One cord from the wrist must close three fingers with equal force, even when one of them stops early. This part slides in the back of a prosthetic hand and shares out the pull. 50 a year.

Datum: the centre line of its guide slot.
- Slot: 8.6 mm wide, in a 2 mm deck. Travel 18 mm, and 12 degrees of swing either way.
- Headroom above the deck: 8.5 mm under a rib on the centre line, 11 mm beside it on the side of the middle and ring finger's loop. On the little finger's side the roof falls, to little over 4 mm at the end of the arm's sweep.
- Drive cord: up to 150 N. It turns round a sheave on the centre line and goes back to a fixed anchor, so it pulls with 300 N.
- Middle and ring finger share one cord, which loops round a second sheave. It can fall slack.
- The little finger's own cord arrives 22.6 mm to the other side.
- Sheaves: 11 mm in diameter, 2.8 mm thick, on dowels 5 x 8 mm. Cord: 1.5 mm.

The two-finger loop pulls twice as hard as the little finger's cord, so it belongs half as far out. I put its sheave at 11.6 mm, where it clears the first by 0.6 mm. The little finger then gets 2 x 11.6 / 22.6 = 1.03 of the others' share, at most about 102 N.

A round keel of 8 mm runs in the slot, so the part can slide and swing on one feature. The body is 8 mm thick, with a 3.2 mm slot for both sheaves. The little finger's arm drops to 3.8 mm thick and widens toward the body. 102 N bends it with about 16 MPa, which sintered PA12 bears, and printing gives the slot and both bosses without set-ups. The dowel seats are reamed.

The drive cord runs back to the anchor 0.4 mm from the end wall of the sheaves' slot. When the little finger's arm swings toward the wrist, the corner of a straight wall would meet the cord at about 3.5 degrees, and at 12 degrees it would stand 1.1 mm in the cord's way. So the wall slopes away from the cord, from y = -6 at x = 0 to y = -7.5 at x = 6.5, and at 12 degrees still clears it by 0.27 mm. At the low end of the slope the plate above the slot is 1.1 mm thick.

A post stands 0.5 mm behind the loop's sheave. The 1.5 mm cord can't pass it, so it stays in its groove when slack. The little finger's cord goes through a countersunk eye to a knot.

The part in CadQuery (millimetres):

```python
"""Balance. Two plates round the sheaves, and an arm for the little finger's cord, which is knotted behind it. Its keel runs in a slot of
the deck. The rib above keeps it down and its first dowel in; the deck keeps in the second.
The origin is the middle of the first sheave, over the slot's centre line and 4 mm above the body's underside; x runs along the slot toward the wrist."""

import math
import cadquery as cq

END_PLAY = 0.2
SEAM = 0.5
TENSION_EYE_D = 2
LOOP_SHEAVE, LITTLE_EYE = (0, 11.6), (0, -22.6)
BALANCE_EDGE = [(5.5, -25.4), (0, -25.4), (0, -20.5), (-6.5, -8), (-6.5, 5), (-5, 17.2), (3, 17.2), (10, 16), (6.5, 5), (6.5, -8), (5.5, -19.5)]
BALANCE_CORNER = 1.5
KEEPER_D, KEEPER_GAP, KEEPER_ANGLE = 3.6, 0.5, 20  # a post behind the second sheave keeps a slack cord in its groove
BALANCE_ARM_T, BALANCE_SLOPE = 3.8, (-4.5, -14)  # the little finger's arm is lower; y from and to which the top falls to it
BALANCE_T = 8
KEEL_D = 8
KEEL_H = 1.6
SHEAVE_D = 11
SHEAVE_T = 2.8
WALL_SLOPE = (13, -3)  # x, y: the end wall of the sheaves' slot falls away toward the wrist, clear of the drive cord when the part swings
SHEAVE_PIN = (5, 8)
BALANCE_PINS = [((0, 0), 1), (LOOP_SHEAVE, -1)]  # the first comes from above and the second from below, each up to a shoulder
PRESS = {2: 0.03, 3: 0.08, 5: 0.08}  # off the hole, by the dowel's diameter
KNOCK_OUT = {2: 1.2, 3: 1.8, 5: 3}  # a punch drives the dowel out through this hole in its shoulder; none is plugged
LEAD_IN = 0.3


def polar(radius, angle, about=(0, 0)):
    return about[0] + radius * math.cos(math.radians(angle)), about[1] + radius * math.sin(math.radians(angle))


def tight(pin):
    return pin[0] - PRESS[pin[0]]


def pin_seat(pin, side, at, reach=13):
    """For a dowel that comes in from that side (1: +z): a free way, a lead-in, one bore through the near cheek into the far one,
    and a knock-out hole through its shoulder."""
    r, knock, mouth, floor = tight(pin) / 2, KNOCK_OUT[pin[0]] / 2, pin[1] / 2, -pin[1] / 2
    corners = [(0, reach), (r + 0.2, reach), (r + 0.2, mouth + 0.2), (r, mouth - 0.1), (r, floor), (knock, floor), (knock, -reach), (0, -reach)]
    plane = cq.Plane(origin=(*at, 0), xDir=(1, 0, 0), normal=(0, -side, 0))
    return cq.Workplane(plane).polyline(corners).close().revolve(360, (0, 0), (0, 1))


LITTLE_EYE_Z = (BALANCE_ARM_T - BALANCE_T) / 2

half, (slope_from, slope_to) = BALANCE_T / 2, BALANCE_SLOPE
balance = (
    cq.Workplane("XY", origin=(0, 0, -half))
    .polyline(BALANCE_EDGE).close()
    .extrude(BALANCE_T)
    .edges("|Z").fillet(BALANCE_CORNER)
    .faces("|Z").edges().chamfer(LEAD_IN)
)

arm_top = (
    cq.Workplane("YZ", origin=(-15, 0, 0))
    .polyline([(slope_from, half), (-30, half), (-30, BALANCE_ARM_T - half), (slope_to, BALANCE_ARM_T - half)]).close()
    .extrude(30)
)
balance = balance.cut(arm_top)

wall = -SHEAVE_D / 2 - SEAM
slot_t = SHEAVE_T + 2 * END_PLAY
slot = (
    cq.Workplane("XY", origin=(0, 0, -slot_t / 2))
    .polyline([(-15, wall), (0, wall), (WALL_SLOPE[0], wall + WALL_SLOPE[1]), (WALL_SLOPE[0], wall + 30), (-15, wall + 30)]).close()
    .pushPoints([polar((SHEAVE_D + KEEPER_D) / 2 + KEEPER_GAP, KEEPER_ANGLE, LOOP_SHEAVE)])
    .circle(KEEPER_D / 2)
    .extrude(slot_t)
)
balance = balance.cut(slot)

for centre, side in BALANCE_PINS:
    keel = cq.Workplane("XY", origin=(*centre, -side * half)).circle(KEEL_D / 2).extrude(-side * KEEL_H)
    balance = balance.union(keel).cut(pin_seat(SHEAVE_PIN, side, centre))

balance = (
    balance.copyWorkplane(cq.Workplane("ZY", origin=(*LITTLE_EYE, LITTLE_EYE_Z)))
    .cskHole(TENSION_EYE_D, TENSION_EYE_D + 2 * END_PLAY, 90)
)

result = balance
```
